We need the body-side half of the cover round a robot's left upper arm, 30 a year, matching the white covers next to it and able to take a guest's grip of about 100 N. Measured from the point where the elbow axis crosses the arm's centre line, the elbow drive is 58 mm across and reaches 21 mm to each side; on its inner face the forearm's plate and a cap of 32 mm radius swing through 120°, and a steel leg outside it has its inner face 21 mm out, with an M3 thread through 4 mm at 97 mm up. The outer half meets this one on the centre plane, with 2.3 mm pilot holes at 26 mm forward, 120 up and at 25 mm back, 52 up; a shoulder cover with a 58 x 74 mm oval edge turns above, 147.5 mm up, and a 4 mm cable leaves forward about 26 mm up.

The cover has to close round a drive and cables that are already in place, so it is one half of a shell split on the centre plane. I sinter it in PA12 with 2 mm walls and paint it white: its long screw wells and cut-outs in several directions would need slides in a mould, which 30 a year can't pay for.

It hangs on the steel leg, not on the drive. A 9 mm peg reaches right across the arm to that leg, and an M3 x 10 screw sits deep inside it with 6 mm of nylon under its head. Three further bosses take tapping screws into the outer half.

A cut of 58.8 mm round the drive keeps the cover at least 0.4 mm clear of it; at the centre plane the gap is 1 to 2 mm, and 0.4 mm at the third boss. On the inner side an opening of 33.5 mm radius leaves 1.5 mm round the cap, and the wall is cut away further where the forearm swings. The top edge ends 1 mm below the shoulder cover. A window in front, shared with the outer half, lets the cable out.

The third boss, 28.5 mm forward and 17 mm up, is there for the band under the drive. The window and the forearm's opening leave this band 20.5 mm wide and 2 mm thick, and the shell holds it at the back only: without the boss, 12 N forward on its front end, 52 mm above the bottom, gives 12 x 52 / 13.7 = 46 MPa, and PA12 breaks at about 48, so it would fall far short of a grip of 100 N. The screw ties that end to the outer half. Fingers hooked over the band's edge pull about 10 mm from the joint, and the screw sits 5 mm behind the front face, so 100 N loads it with 100 x 10 / 5 = 200 N. On the 15.7 mm² under its head that is 13 MPa.

The boss just fits between the drive, the window and the front wall: the screw's well keeps about 0.7 mm of nylon at its thinnest. The forearm's cap covers part of the well, so this screw goes in before the forearm's plate and cap; to reach it later, the cap is prised off and the elbow straightened. I ask the outer half's designer for the same boss at the same place, 8.6 mm across, with a 2.3 mm pilot hole 11 mm deep. Neither half should be made before that is settled: without it the screw has nothing to bite into, and the band still breaks at little more than 12 N.

The model, in FreeCAD:

```python
"""Arm inner left. The origin lies on the shoulder's pitch axis, 232 above the elbow axis on the arm's centre line; x points outward, -y forward and z up."""

import math
import FreeCAD as App
import Part
from FreeCAD import Vector

TWIST_DROP = 85  # twist joint below the pitch axis
UPPER_ARM = 232
ARM_WALL = 2
ARM_ROWS = [(-264, 24, -6, 6, 4), (-259, 27, -18, 18, 5), (-248, 28, -28, 28, 6), (-UPPER_ARM, 28, -33, 33, 6), (-195, 28, -34, 32, 5), (-160, 28, -38, 32, 4), (-135, 28, -34, 34, 3.6), (-TWIST_DROP - 0.5, 29, -37, 37, 3.2)]
ARM_TIES, ARM_PEG = [(-26, -112), (25, -180), (-28.5, -215)], -135  # the third tie holds the front end of the band under the drive
ELBOW_CLEAR = 33.5
DRIVE_D, DRIVE_LENGTH = 58, 42
YOKE_Y = DRIVE_LENGTH / 2
FRONT_PANEL = [(-19, -18), (-17, -148), (4, -148), (11, -110), (11, -18)]


def post(x, y, z, d, length):
    """A round post that runs from x toward +x."""
    return Part.makeCylinder(d / 2, length, Vector(x, y, z), Vector(1, 0, 0))


def spline(points, start, end):
    """A cubic through points at parameters 0, 1, 2 and so on, with the given derivatives at its ends."""
    first, last = points[0] + start * (1 / 3), points[-1] - end * (1 / 3)
    count = len(points) - 2
    diagonal = [3.5] + [4.0] * (count - 2) + [3.5]
    poles = [p * 6 for p in points[1:-1]]
    poles[0] = poles[0] - first * 1.5
    poles[-1] = poles[-1] - last * 1.5
    for k in range(1, count):
        diagonal[k] -= 1 / diagonal[k - 1]
        poles[k] = poles[k] - poles[k - 1] * (1 / diagonal[k - 1])
    poles[-1] = poles[-1] * (1 / diagonal[-1])
    for k in range(count - 2, -1, -1):
        poles[k] = (poles[k] - poles[k + 1]) * (1 / diagonal[k])
    curve = Part.BSplineCurve()
    curve.buildFromPolesMultsKnots([points[0], first, *poles, last, points[-1]], [4] + [1] * count + [4], [float(k) for k in range(count + 2)], False, 3)
    return curve.toShape()


def section(z, half, y0, y1, n):
    """A full ellipse across Z: n = 2 is a true one, 6 is nearly square."""
    mid, edges = (y0 + y1) / 2, []
    for high in (y1 - mid, y0 - mid):
        turns = [k * math.pi / 400 for k in range(401)]
        fine = [Vector(half * math.copysign(abs(math.cos(t)) ** (2 / n), math.cos(t)), mid + high * (abs(math.sin(t)) ** (2 / n) if 0 < k < 400 else 0), z) for k, t in enumerate(turns)]
        run = [0]
        for a, b in zip(fine, fine[1:]):
            run.append(run[-1] + (b - a).Length)
        points = [fine[0]]
        for k in range(1, 12):
            s = run[-1] * k / 12
            i = max(j for j in range(400) if run[j] <= s)
            points.append(fine[i] + (fine[i + 1] - fine[i]) * ((s - run[i]) / (run[i + 1] - run[i])))
        points.append(fine[-1])
        way = Vector(0, math.copysign(run[-1] / 12, high), 0)
        edges.append(spline(points, way, way * -1))
    return Part.Wire(edges)


def even(rows, count=20):
    """Rows at even steps, on curves that pass through the given ones and never overshoot them."""
    steps = [math.hypot(b[0] - a[0], max(abs(v - u) for u, v in zip(a[1:4], b[1:4]))) for a, b in zip(rows, rows[1:])]
    rates = [[(v - u) / h for u, v in zip(a, b)] for a, b, h in zip(rows, rows[1:], steps)]
    slopes = [rates[0], *([2 * p * q / (p + q) if p * q > 0 else 0 for p, q in zip(a, b)] for a, b in zip(rates, rates[1:])), rates[-1]]
    out = []
    for i in range(count):
        s, k = i * sum(steps) / (count - 1), 0
        while k < len(steps) - 1 and s > steps[k]:
            s, k = s - steps[k], k + 1
        t, h = s / steps[k], steps[k]
        out.append([(1 + 2 * t) * (1 - t) ** 2 * a + t * (1 - t) ** 2 * h * p + t * t * (3 - 2 * t) * b + t * t * (t - 1) * h * q for a, b, p, q in zip(rows[k], rows[k + 1], slopes[k], slopes[k + 1])])
    return out


def body(rows, wall=0, open_ends=(False, False)):
    """A smooth solid through rows. With a wall: the room inside it, which runs 1 past an open end."""
    rows = even(rows)
    if wall:
        moved = []
        for k, row in enumerate(rows):
            a, b = rows[max(k - 1, 0)], rows[min(k + 1, len(rows) - 1)]
            slopes = [(b[i] - a[i]) / (b[0] - a[0]) * way for i, way in ((1, 1), (2, -1), (3, 1))]
            mean = (2 * slopes[0] + slopes[1] + slopes[2]) / 4
            along = wall * mean / math.hypot(1, mean)
            inward = [max(wall * math.hypot(1, s) - s * along, 0) for s in slopes]
            moved.append([row[0] + along, row[1] - inward[0], row[2] + inward[1], row[3] - inward[2], row[4]])
        for k, way, is_open in ((0, 1, open_ends[0]), (-1, -1, open_ends[1])):
            moved[k][0] = rows[k][0] + way * (-1 if is_open else wall)
        rows = moved
    return Part.makeLoft([section(*row) for row in rows], True, False, False, 8)


def rounded_outline(points, radius, inset=0):
    """A face at y = -20 with round corners, drawn in by inset."""
    corners = [Vector(x, -20, z) for x, z in points]
    arcs = []
    for k, p in enumerate(corners):
        u = (corners[k - 1] - p).normalize()
        v = (corners[(k + 1) % len(corners)] - p).normalize()
        half = u.getAngle(v) / 2
        middle = (u + v).normalize()
        centre = p + middle * (radius / math.sin(half))
        reach = radius / math.tan(half)
        scale = (radius - inset) / radius
        start = centre + (p + u * reach - centre) * scale
        end = centre + (p + v * reach - centre) * scale
        arcs.append((start, centre - middle * (radius - inset), end))
    edges = []
    for k, arc in enumerate(arcs):
        edges.append(Part.Arc(*arc).toShape())
        edges.append(Part.LineSegment(arc[2], arcs[(k + 1) % len(arcs)][0]).toShape())
    return Part.Face(Part.Wire(edges))


def seam(points, radius, skin):
    """The line round a panel, 0.6 deep."""
    outward = Vector(0, -60, 0)
    band = rounded_outline(points, radius).extrude(outward).cut(rounded_outline(points, radius, 1).extrude(outward))
    return band.cut(skin.translated(Vector(0, 0.6, 0)))


def arm_cover():
    skin, inner = body(ARM_ROWS), 0.5 - YOKE_Y
    cover = skin.cut(body(ARM_ROWS, ARM_WALL, (False, True)))
    room = body(ARM_ROWS, ARM_WALL / 2, (False, True))
    for y, z in ARM_TIES:
        cover = cover.fuse(post(-40, y, z, 8.6, 80).common(room))
    cover = cover.fuse(post(-26.5, 0, ARM_PEG, 9, 26.5 + YOKE_Y))
    cover = cover.cut(seam(FRONT_PANEL, 5, skin))
    cover = cover.cut(post(-YOKE_Y, 0, -UPPER_ARM, DRIVE_D + 0.8, 2 * YOKE_Y + 0.5))

    # room for the forearm's plate and cap
    corners = [(0, 24 - UPPER_ARM), (-45, 50 - UPPER_ARM), (-45, -45 - UPPER_ARM), (20, -45 - UPPER_ARM)]
    outline = Part.makePolygon([Vector(inner, y, z) for y, z in corners + corners[:1]])
    plate = Part.Face(outline).extrude(Vector(-20, 0, 0))
    clear = post(inner - 20, 0, -UPPER_ARM, 2 * ELBOW_CLEAR, 20)
    cover = cover.cut(clear.fuse(plate).removeSplitter())

    # the pit of the elbow, where the cable leaves
    pit = Part.makeBox(40, 30, 30, Vector(-26, -50, 21 - UPPER_ARM))
    pit = pit.makeFillet(8, [e for e in pit.Edges if e.BoundBox.YLength > 29])
    cover = cover.cut(pit)

    # screws from the inner half into the outer one
    for y, z in ARM_TIES:
        cover = cover.cut(post(-40, y, z, 3.2, 80))
        cover = cover.cut(post(-40, y, z, 6.2, 36))
    cover = cover.cut(post(-40, 0, ARM_PEG, 3.4, 80))
    cover = cover.cut(post(-40, 0, ARM_PEG, 6.2, 34 + YOKE_Y))
    return cover


whole = arm_cover()
outer = Part.makeBox(60, 160, 400, Vector(0, -80, -300))
outer = outer.cut(post(-1, 0, ARM_PEG, 10, YOKE_Y + 2))

result = whole.cut(outer).removeSplitter()
Part.show(result)
```
